Thirty times a year we need the part that joins a torch ram to its two vertical guide rails, size 25 and 1,200 mm long, set 120 mm apart. From the ram's lower end, each rail has M6 screws every 60 mm from 30 to 1,170, reaching 12 mm past the rail; behind is a welded square tube, 120 wide, that ends at 1,050, and a nut bracket leaves 115 mm to one side of the centre line. The rails run through fixed blocks, 84 long and 200 apart, over 900 mm of travel; at the lowest position the upper pair sits at 1,155 and pulls with about 0.4 kN.

Travel, block spacing and block length add up to 900 + 200 + 84 = 1,184, so the rails use nearly all their 1,200 and need backing over all of it. A flat bar of S235, 180 x 16, is sawn to 1,200, drilled with 40 M6 threads, welded to the tube and painted.

The 16 thickness holds 12 mm of screw with 4 to spare. The width leaves 30 outside each row of screws and 30 beyond the tube's sides, where the welds run, and stays 25 inside the nut bracket. The threads come out at the back on the same two lines as these welds, and a continuous bead would run into them. So each side gets 17 stitches, 40 long and midway between threads, which stop 7 short of the holes.

The top 150 stands free of the tube. The last stitches end at 1,040. With the ram down, 0.4 kN acts 115 above them: 46 N m on 7,680 mm³ is 6.0 MPa, so no rib is needed.

The model, in build123d:

```python
"""Ram plate."""

from itertools import product as grid
from build123d import *

def span(size, middle=0):
    return middle - size / 2, middle + size / 2


def row(count, pitch, middle=0):
    return [middle + pitch * (k - (count - 1) / 2) for k in range(count)]


UP = (0, 0, 1)
EAST = (1, 0, 0)
NORTH = (0, 1, 0)
RAIL_PITCH = {25: 60, 30: 80, 35: 80}
Z_RAILS = 120
RAM_L = 1200
RAM_PLATE = (180, 16)


def across(axis, level):
    """The sketch plane across an axis: (y, z) for X, (x, z) for Y, (x, y) for Z."""
    return {"X": Plane.YZ.offset(level), "Y": Plane.XZ.offset(-level), "Z": Plane.XY.offset(level)}[axis]


def pull(sketch, axis, reach, mode=Mode.ADD):
    extrude(sketch, reach[1] - reach[0], dir={"X": EAST, "Y": NORTH, "Z": UP}[axis], mode=mode)


def block(x, y, z, mode=Mode.ADD):
    with Locations((min(x), min(y), min(z))):
        Box(abs(x[1] - x[0]), abs(y[1] - y[0]), abs(z[1] - z[0]), align=Align.MIN, mode=mode)


def boss(axis, reach, d, points=((0, 0),), mode=Mode.ADD):
    with BuildSketch(across(axis, reach[0])) as plan:
        with Locations(*points):
            Circle(d / 2)
    pull(plan.sketch, axis, reach, mode)


def holes(axis, reach, d, points=((0, 0),)):
    boss(axis, reach, d, points, Mode.SUBTRACT)


def rail_holes(size, length):
    return row(int((length - 40) // RAIL_PITCH[size]) + 1, RAIL_PITCH[size])


with BuildPart() as plate:
    block((0, RAM_PLATE[1]), span(RAM_PLATE[0]), (0, RAM_L))
    holes("X", (0, RAM_PLATE[1]), 6, list(grid(span(Z_RAILS), [RAM_L / 2 + z for z in rail_holes(25, RAM_L)])))

result = plate.part
```
